Please design the annular piston that opens a spring-shut vacuum valve. Air at 4 to 7 bar pushes it down; springs push it back up. Heights are from the lid that closes the cylinder below.

- Cylinder, in an aluminium body: between diameters 345.5 and 382.5 mm, roof at 16. Its lead-in for seals ends at 2.
- Valve shut: the piston's underside stands at 5.2. Air must bring it down onto the lid.
- Twelve pins stand on its top and run through seals in the roof, on a 364 mm circle. Each has an 11.7 mm shank, a 7.97 mm pilot 2 mm long, and an M6 thread ending 9.5 mm below the shank.
- 48 springs, 16 mm across, press from below on the same circle: 4.6 kN in all when shut, 6.0 kN when open.

The piston works in air, outside the vacuum, at 80 C. We need 400 a year.

At 4 bar the air must beat 6.0 kN of spring. The annulus less twelve pin shanks is 19,870 mm², which gives 0.4 x 19,870 = 7.9 kN; the rest is for seal drag.

The piston is turned from a 6061-T6 ring blank and hard anodised. Aluminium grows with the body. A steel piston would lag by about 11e-6 x 60 K x 173 mm = 0.11 mm at the inner wall, most of the 0.15 mm running clearance.

It is 9.8 mm thick. That leaves 1 mm under the roof when shut, so air reaches the whole face, and it keeps the pins' ends 0.3 mm inside the underside, clear of the springs.

Each edge has a 4 mm groove for a 3 mm cord, squeezed 0.5 mm. With the piston on the lid the grooves start at 2.8, still above the cylinder's lead-in.

The pin holes have 8 mm pilot bores above the M6 thread, because a thread alone would not centre the pins in their seals.

The model, in CadQuery:

```python
"""Piston, with the valve shut. The lid is at 30 here, so heights are 30 more than in the brief."""

import cadquery as cq

STROKE = 5
LID_TOP = 30
GROOVE_W = 4
SLIDING_DEEP = 2.5
CYLINDER_IN = 172.75
CYLINDER_OUT = 191.25
PLAY = 0.15
NECK_PLAY = 0.4  # the pins' play in the valve part that they move; half of it is added to the stroke, so that with the piston on the lid and that part on its own stop the pins have 0.2 to spare both ways, and neither pull the part nor prop it
PISTON_LOW = LID_TOP + STROKE + NECK_PLAY / 2
PISTON_TOP = 45
PISTON_SEAL_Z = 40
PIN_CIRCLE_R = 182
PIN_COUNT = 12
PILOT_D = 8
PILOT_LOW = 43


def ring(r_in, r_out, low, top):
    return cq.Workplane("XY", origin=(0, 0, low)).circle(r_out).circle(r_in).extrude(top - low)


def groove(r):
    return ring(r, r + SLIDING_DEEP, PISTON_SEAL_Z - GROOVE_W / 2, PISTON_SEAL_Z + GROOVE_W / 2)


piston = (
    ring(CYLINDER_IN + PLAY, CYLINDER_OUT - PLAY, PISTON_LOW, PISTON_TOP)
    .cut(groove(CYLINDER_IN))
    .cut(groove(CYLINDER_OUT - SLIDING_DEEP))
    .faces(">Z")
    .workplane(origin=(0, 0, PISTON_TOP))
    .polarArray(PIN_CIRCLE_R, 0, 360, PIN_COUNT)
    .cboreHole(6, PILOT_D, PISTON_TOP - PILOT_LOW + 0.3)
)

result = piston
```
